The two uprights of a cargo drone's landing leg spread apart toward the ground, and a landing tries to spread them further. A brace ties them together half-way up.

- The uprights are aluminium tubes, 25 mm outside. With the hub's centre as datum, their axes run from (195, ±221, −54) to (387, ±404, −583) mm.
- The brace meets both axes at z −299, where they are 612 mm apart, and is welded to them all round.
- A battery slides out between the uprights above z −145 and must stay clear.
- In a hard landing the brace may be pulled with 240 N.
- Outdoor use, without maintenance; 100 a year.

The pull is small, so weight and a good weld decide. I take 6061 tube, the same alloy as the uprights, so that both can be welded and then aged together. At 22 mm it is narrower than the upright, and its end can wrap round it.

Each end is coped to the upright's slant with a radius of 12.6 mm. That leaves 0.1 mm all round for the weld, instead of a gap to be filled. Without a vent, though, a tube welded all round at both ends is shut, and its heated air blows out through the last of the weld. So it has a 3 mm hole through the lower wall at mid-length, its lowest place, where the hole also drains it.

The middle is bowed 30 mm inward, square to the plane of the two uprights, with a 30 degree bend of 66 mm radius near each end. The bow turns the pull into bending: 240 N × 30 mm is 7.2 N m, or about 12 MPa in a 2 mm wall, and at most three times that, 36 MPa, at the edge of the vent. The tube therefore has ample strength, and it stays over 140 mm below the battery's path.

The model, in CadQuery:

```python
"""Brace."""

import math
import cadquery as cq

ARM_HEIGHT = 595
LEG_D = 25
LEG_LEAN = 20
SKID_X, SKID_Y, SKID_Z = 387, 404, LEG_D / 2 - ARM_HEIGHT
HIP_Y = 221
HIP_Z = -54
BRACE_D, BRACE_WALL, BRACE_Z, BRACE_BOW, BRACE_ANGLE, BRACE_BEND = 22, 2, -299, 30, 30, 66
VENT_D = 3  # lets out the air that welding heats, and later any water


def on_leg(z, side=1):
    """The middle of a leg's upright at a height."""
    return cq.Vector(
        SKID_X - (z - SKID_Z) * math.tan(math.radians(LEG_LEAN)),
        side * (SKID_Y + (HIP_Y - SKID_Y) * (z - SKID_Z) / (HIP_Z - SKID_Z)),
        z,
    )


def brace_corners():
    bow = cq.Vector(-math.cos(math.radians(LEG_LEAN)), 0, -math.sin(math.radians(LEG_LEAN))) * BRACE_BOW
    run = cq.Vector(0, BRACE_BOW / math.tan(math.radians(BRACE_ANGLE)), 0)
    return [on_leg(BRACE_Z), on_leg(BRACE_Z) + bow - run, on_leg(BRACE_Z, -1) + bow + run, on_leg(BRACE_Z, -1)]


def bends(points, radius):
    """For each corner of a bent line: where its bend starts, its middle, and where it ends."""
    result = []
    for a, b, c in zip(points, points[1:], points[2:]):
        u, v = (b - a).normalized(), (c - b).normalized()
        half = u.getAngle(v) / 2
        reach = radius * math.tan(half)
        result.append((b - u * reach, b + (v - u).normalized() * (radius * (1 / math.cos(half) - 1)), b + v * reach))
    return result


def bent_tube(points, radius, d, wall):
    edges, last = [], points[0]
    for start, middle, end in bends(points, radius):
        edges += [cq.Edge.makeLine(last, start), cq.Edge.makeThreePointArc(start, middle, end)]
        last = end
    path = cq.Wire.assembleEdges([*edges, cq.Edge.makeLine(last, points[-1])])
    mouth = cq.Plane(origin=points[0], normal=points[1] - points[0])
    return cq.Workplane(mouth).circle(d / 2).circle(d / 2 - wall).sweep(path)


brace = bent_tube(brace_corners(), BRACE_BEND, BRACE_D, BRACE_WALL)
for side in (1, -1):  # coped to the legs
    leg = cq.Plane(origin=on_leg(BRACE_Z, side), normal=on_leg(HIP_Z, side) - on_leg(SKID_Z, side))
    brace = brace.cut(cq.Workplane(leg).circle(LEG_D / 2 + 0.1).extrude(3 * LEG_D / 2, both=True))
middle = brace_corners()[1]
# the vent, through the lower wall only
brace = brace.cut(cq.Workplane("XY", origin=(middle.x, 0, middle.z)).circle(VENT_D / 2).extrude(-BRACE_D))

result = brace
```
